- Closes the top and upper back of a soldering robot's moving head.
- It joins a steel cover of 1.5 mm sheet, 100 mm wide. Heights count from the cover's upper edge, depths from its front face.
- The cover's front corners are bevelled by 9 mm, with bends of 3 mm inner radius. Its sides run back to 179 mm; behind 108 mm they are only 64.5 mm high.
- Inside, a slide bed ends 0.5 mm below the upper edge. A motor, 56.4 mm square, ends 0.8 mm below it, and its brake reaches back to 178 mm.
- Five leads up to 4.5 mm thick enter from behind, 5 to 20 mm from the left side and up to 36 mm above the sides' lower edge.
- Flux smoke, splashes and knocks; no working load.
- 400 a year.

Top and back meet behind the motor, so one sheet with one bend covers both and leaves no seam along the rear edge. I use the cover's own material, 1.5 mm DC01, because the two are welded and then coated together.

The roof lies on the cover's upper edge and follows its outline, bevelled corners included, so the joint can be ground flush. The back's outer face is at 182 mm. Its inner face at 180.5 mm leaves 2.5 mm behind the brake. The sides end 1.5 mm short of it, where the bend's inner radius begins, and the weld has to fill that gap. The back comes down level with the sides' lower edge.

The leads get a notch 19 mm wide and 42 mm high, open at the bottom. The cover can then be lifted off over leads that stay plugged in, which a closed hole would prevent. The blank and the notch are cut by laser, and the piece is tumbled after bending to take off the sharp edges.

CAD program (build123d, mm):

```python
"""Head top. Top and back of the cover in one sheet, welded to it.

The cover's upper edge lies at z = 697.5, its front face at y = -30 and its middle at x = 0.
"""

import math
from build123d import *

HEAD_W = 100
HEAD_FRONT = -30
HEAD_TOP = 699
HEAD_T = 1.5
HEAD_BEVEL = 9
HEAD_BEND = 3
HOOD_Y, HOOD_Z = 152, 633  # the cover reaches back over the Z motor and its brake
HOOD_NOTCH = (-47, -28, 42)  # cable way: x from, x to, height


def block(x, y, z, mode=Mode.ADD):
    """A box between the given limits."""
    with Locations((sum(x) / 2, sum(y) / 2, sum(z) / 2)):
        Box(abs(x[1] - x[0]), abs(y[1] - y[0]), abs(z[1] - z[0]), mode=mode)


def outline(points):
    with BuildLine() as line:
        Polyline(*points, close=True)
    return Face(line.wire()) if Face(line.wire()).normal_at().Z > 0 else -Face(line.wire())


def folded(corners, t, radius):
    """The section of a bent sheet along its middle line."""
    with BuildSketch() as section:
        with BuildLine() as middle:
            FilletPolyline(*corners, radius=radius + t / 2)
        trace(middle.line, line_width=t)
    return section.sketch


def head_corners(inset, back):
    """The cover's plan, inset from its outside."""
    half, front, bevel = HEAD_W / 2 - inset, HEAD_FRONT + inset, HEAD_BEVEL - inset * math.tan(math.pi / 8) * math.sqrt(2)
    return [(-half, back), (-half, front + bevel), (bevel - half, front), (half - bevel, front), (half, front + bevel), (half, back)]


def head_plan(inset, back):
    with BuildSketch() as plan:
        add(outline(head_corners(inset, back)))
        fillet(plan.vertices().filter_by(lambda v: v.Y < 0), HEAD_BEND + HEAD_T - inset)
    return plan.sketch


HOOD_FOLD = [(HEAD_FRONT, HEAD_TOP - HEAD_T / 2), (HOOD_Y - HEAD_T / 2, HEAD_TOP - HEAD_T / 2), (HOOD_Y - HEAD_T / 2, HOOD_Z)]

with BuildPart() as piece:
    with BuildSketch(Plane.YZ):
        add(folded(HOOD_FOLD, HEAD_T, HEAD_T))
    extrude(amount=HEAD_W / 2, both=True)
    with BuildSketch(Plane.XY.offset(HOOD_Z)):
        add(head_plan(0, HOOD_Y))
    extrude(amount=HEAD_TOP - HOOD_Z, mode=Mode.INTERSECT)
    block(HOOD_NOTCH[:2], (HOOD_Y - 2 * HEAD_T, HOOD_Y), (HOOD_Z, HOOD_Z + HOOD_NOTCH[2]), Mode.SUBTRACT)

result = piece.part
```
